In an infrared distance sensor, light from the emitter must not reach the receiver beside it directly, nor may daylight through the white housing. Both stand on a circuit board, whose face is the datum, 2.7 mm either side of the centre; each is 3 mm across and 5.3 mm high, with a foot 3.8 mm across and 1 mm high. The sensor's front plate has a slot with round ends, 12 × 6.2 mm, from 10 to 11.2 mm above the board, and the lens's flat back lies at 11.2 mm. The emitter's beam is 30° wide. The piece that separates them carries no load but must stay put when the toy is knocked; 20,000 a year.

Light has to be shut out from the board to the lens, so this is one black block, 11.2 mm long, with two closed wells. ABS coloured with carbon black is opaque to infrared at these walls, which are 1 mm at the thinnest. Many black dyes let infrared through, so the order must name the pigment.

Each well is 3.2 mm across at the lens and slightly wider at the board, with a 4 mm pocket, 1.4 mm deep, for the part's foot. Between the wells at least 1.3 mm of wall remains. The emitter's tip lies 5.9 mm behind the well's mouth, which lets out atan(1.6 / 5.9) = 15° either side from the middle of the tip. But the beam leaves the emitter's whole 3 mm width, and light that spreads outward from nearer the edge strikes the wall, so the well trims the 30° beam. Light that goes straight ahead all passes the 3.2 mm mouth.

The top 1.2 mm is 0.09 mm larger than the front plate's slot and is pressed into it, so the shroud needs no glue or screw. Below that it tapers toward the board for the mould. Two core pins form the wells.

The part in CadQuery (millimetres):

```python
"""Infrared shroud."""

import math
import cadquery as cq

FINE_DRAFT = 0.6
PRESS = 0.09


def post(x, y, root, tip, d, draft=FINE_DRAFT):
    """A round boss or core hole along z, d across at its tip and wider at its root."""
    wider = abs(tip - root) * math.tan(math.radians(draft))
    return (
        cq.Workplane("XZ")
        .polyline([(0, root), (d / 2 + wider, root), (d / 2, tip), (0, tip)])
        .close()
        .revolve(360, (0, 0, 0), (0, 1, 0))
        .translate((x, y, 0))
    )


THIN_BOARD = 1.0
HEX_LENGTH = 26
LENS_SEAT = 1.2
IR_BOARD_Z = 15
OPTIC_X, SHROUD = 2.7, (12, 6.2)  # emitter and receiver from the middle, and the black block with their wells


def shroud_prism(root, tip, more=0.0, draft=0.0):
    return (
        cq.Workplane("XY")
        .workplane(offset=root)
        .slot2D(SHROUD[0] + more, SHROUD[1] + more)
        .extrude(tip - root, taper=draft)
    )


def make_infrared_shroud():
    """Two closed black wells from the board to the lens, so that the receiver sees neither the emitter nor the daylight in the white body. The board's face lies at z = 16."""
    board, lens = IR_BOARD_Z + THIN_BOARD, HEX_LENGTH + LENS_SEAT
    shroud = shroud_prism(HEX_LENGTH, lens, PRESS).union(shroud_prism(HEX_LENGTH, board, PRESS, FINE_DRAFT))
    for side in (1, -1):
        for tip, d in ((board + 1.4, 4), (lens, 3.2)):
            shroud = shroud.cut(post(side * OPTIC_X, 0, board, tip, d))
    return shroud


result = make_infrared_shroud()
```
